Needed: 20,000 retainers a year for a round signal glass, 76 mm across and 60 g, which lies on squeezed sponge in a 78 mm bore and takes shocks of 3 g. Taking the front of the glass's flat rim as datum, the bore ends at a fixed lip, 76.6 mm across, with its underside 2.6 mm forward; inside a 69 mm circle the glass first drops into a groove 3.5 mm deep and then rises as a dome. A driver must be able to take the retainer out and put it back with his fingers.

A screwed ring would need a thread in thin sheet, so I use a split ring of spring steel wire that expands under the lip. The wire is 2.8 mm thick, slightly more than the 2.6 mm space, so it bears on the glass and on the lip's edge at once and doesn't rattle. It is coiled wider than it sits, so that it presses outward against the 78 mm bore.

To pass the lip the ring must lose 0.7 mm of radius, or 4.4 mm of circumference. The 9° split gives 5.9 mm. Close to the split the wire bends about 6 mm inward over the groove in the glass. A finger hooks this bend and pulls it inward to free the ring. Its corners have a 4.5 mm radius on the wire's centre line. The ring is painted against rust.

The part in CadQuery (millimetres):

```python
"""Lens ring, drawn as it sits in the bore; z = 0 is the wire's centre plane, 1.4 mm forward of the glass's flat rim."""

from math import atan2, cos, degrees, radians, sin, sqrt, tan
import cadquery as cq

LENS_D = 76
LENS_ROOM = 1
DOOR_T = 0.6
DOOR_R = LENS_D / 2 + LENS_ROOM + DOOR_T
WIRE_D, SPLIT, SPLIT_AT = 2.8, 9, 86
GRIP_AT, GRIP_SPAN, GRIP_DEPTH, GRIP_BEND = 111, 21, 8.5, 4.5
HOOP_R = DOOR_R - DOOR_T - WIRE_D / 2
START = SPLIT_AT + SPLIT / 2


def polar(r, angle):
    return r * cos(radians(angle)), r * sin(radians(angle))


def lens_ring_path():
    # drawn with x through the tip of the grip, which is symmetric about it
    start, end = START - GRIP_AT, START + 360 - SPLIT - GRIP_AT
    tip = HOOP_R - GRIP_DEPTH
    corner_x, corner_y = polar(HOOP_R, GRIP_SPAN / 2)
    lean = atan2(corner_y, corner_x - tip)

    # ends of the straight flanks, measured from the sharp tip
    near = GRIP_BEND / tan(lean)
    offset = GRIP_BEND - tip * sin(lean)
    along = sqrt((HOOP_R - GRIP_BEND) ** 2 - offset**2)
    far = along - tip * cos(lean)
    near_x, near_y = tip + near * cos(lean), near * sin(lean)
    far_x, far_y = tip + far * cos(lean), far * sin(lean)

    # where the outer bends run into the hoop
    bend_at = degrees(lean + atan2(offset, along))

    plane = cq.Plane(origin=(0, 0, 0), xDir=(*polar(1, GRIP_AT), 0), normal=(0, 0, 1))
    return (
        cq.Workplane(plane)
        .moveTo(*polar(HOOP_R, start))
        .threePointArc(polar(HOOP_R, (start - bend_at) / 2), polar(HOOP_R, -bend_at))
        .tangentArcPoint((far_x, -far_y), relative=False)
        .lineTo(near_x, -near_y)
        .tangentArcPoint((near_x, near_y), relative=False)
        .lineTo(far_x, far_y)
        .tangentArcPoint(polar(HOOP_R, bend_at), relative=False)
        .threePointArc(polar(HOOP_R, (bend_at + end) / 2), polar(HOOP_R, end))
        .wire()
    )


path = lens_ring_path()
profile_plane = cq.Plane(
    origin=(*polar(HOOP_R, START), 0),
    xDir=(0, 0, 1),
    normal=(*polar(1, START + 90), 0),
)
ring = cq.Workplane(profile_plane).circle(WIRE_D / 2).sweep(path)

result = ring
```
